- Function: holds a small gearmotor in line with a worm.
- Datum: the point on the chassis below the motor's shaft, in the plane of the motor's face. The shaft points along +y, 27.5 mm up.
- Motor: gearbox 58 mm wide and 40 high, from x = -38 to 20. M4 threads at x = -26 and 14, each 14 mm above and below the shaft. The shaft is 12 mm.
- Chassis: M4 threads at (-26, 21) and (17.5, 21).
- Coupling: 25 mm across, from y = 10.5 on.
- Gear case: its cap's screws begin about 40 mm from the face.
- Load: 3 N m about the shaft, either way. The motor weighs about 0.5 kg.
- Dry, inside a closed housing.
- Number a year: 400.

An angle is enough: one leg for the motor's face, one for the chassis. I cut it by laser from 3 mm S235, fold it once and zinc plate it, which needs no special tool.

The foot points toward the gear case and runs under the coupling. It ends at y = 29, short of the case. The coupling's underside is 15 mm above the chassis, and foot plus screw head take about 5 mm, so nothing touches.

The upright leg is 58 mm wide and 48.5 mm high, and backs the gearbox to just past its top. The motor's 3 N m acts in the plane of this leg, where the sheet is stiffest. A 16 mm hole clears the 12 mm shaft. All six screw holes are 4.5 mm, which leaves 0.25 mm each way to line the motor up before tightening.

CAD program (FreeCAD, mm):

```python
"""Motor bracket."""

import math
import FreeCAD as App
import Part
from FreeCAD import Vector

X, Y, Z = Vector(1, 0, 0), Vector(0, 1, 0), Vector(0, 0, 1)
CLEAR = {2: 2.4, 3: 3.4, 4: 4.5, 5: 5.5, 6: 6.6, 8: 8.4}
MOUNT_T = 5
MOUNT_Z = 657
BLOCK_H = 20
BLOCK_Z = MOUNT_Z + MOUNT_T
AXIS_Z = 758
MODULE = 2
TEETH = 30
WORM_PD = 25
WHEEL_PD = MODULE * TEETH
CENTRES = (WHEEL_PD + WORM_PD) / 2
CHASSIS_T, CHASSIS_Z = 6, BLOCK_Z + BLOCK_H
CHASSIS_TOP, WORM_Z = CHASSIS_Z + CHASSIS_T, AXIS_Z - CENTRES
MOTOR_SCREWS = [(x, z) for x in (-26, 14) for z in (-14, 14)]
BRACKET_T, BRACKET_FROM, BRACKET_TO, BRACKET_FOOT, BRACKET_SCREWS = 3, -34, 24, 29, ((-26, 21), (17.5, 21))


def polar(r, angle):
    return r * math.cos(math.radians(angle)), r * math.sin(math.radians(angle))


def peg(at, way, d, length):
    return Part.makeCylinder(d / 2, length, Vector(*at), way)


def strip_section(t, foot, height, bend):
    """The section of a sheet bent up from its foot, with the bend's radius at the middle of the sheet."""
    c = bend + t / 2
    inner, outer = bend - t / 2, bend + t / 2

    def point(y, z):
        return Vector(BRACKET_FROM, y, z)

    def on_bend(r, angle):
        y, z = polar(r, angle)
        return point(c + y, c + z)

    edges = [
        Part.LineSegment(point(foot, 0), point(c, 0)).toShape(),
        Part.Arc(point(c, 0), on_bend(outer, 225), point(0, c)).toShape(),
        Part.LineSegment(point(0, c), point(0, height)).toShape(),
        Part.LineSegment(point(0, height), point(t, height)).toShape(),
        Part.LineSegment(point(t, height), point(t, c)).toShape(),
        Part.Arc(point(t, c), on_bend(inner, 225), point(c, t)).toShape(),
        Part.LineSegment(point(c, t), point(foot, t)).toShape(),
        Part.LineSegment(point(foot, t), point(foot, 0)).toShape(),
    ]
    return Part.Face(Part.Wire(edges))


MOTOR_RISE, BRACKET_TOP, MOTOR_HOLE = WORM_Z - CHASSIS_TOP, 21, 16

bend = 1.5 * BRACKET_T
section = strip_section(BRACKET_T, BRACKET_FOOT, MOTOR_RISE + BRACKET_TOP, bend)
bracket = section.extrude(X * (BRACKET_TO - BRACKET_FROM))

holes = [peg((0, 0, MOTOR_RISE), Y, MOTOR_HOLE, BRACKET_T)]
for x, z in MOTOR_SCREWS:
    holes.append(peg((x, 0, MOTOR_RISE + z), Y, CLEAR[4], BRACKET_T))
for x, y in BRACKET_SCREWS:
    holes.append(peg((x, y, 0), Z, CLEAR[4], BRACKET_T))

result = bracket.cut(holes)
Part.show(result)
```
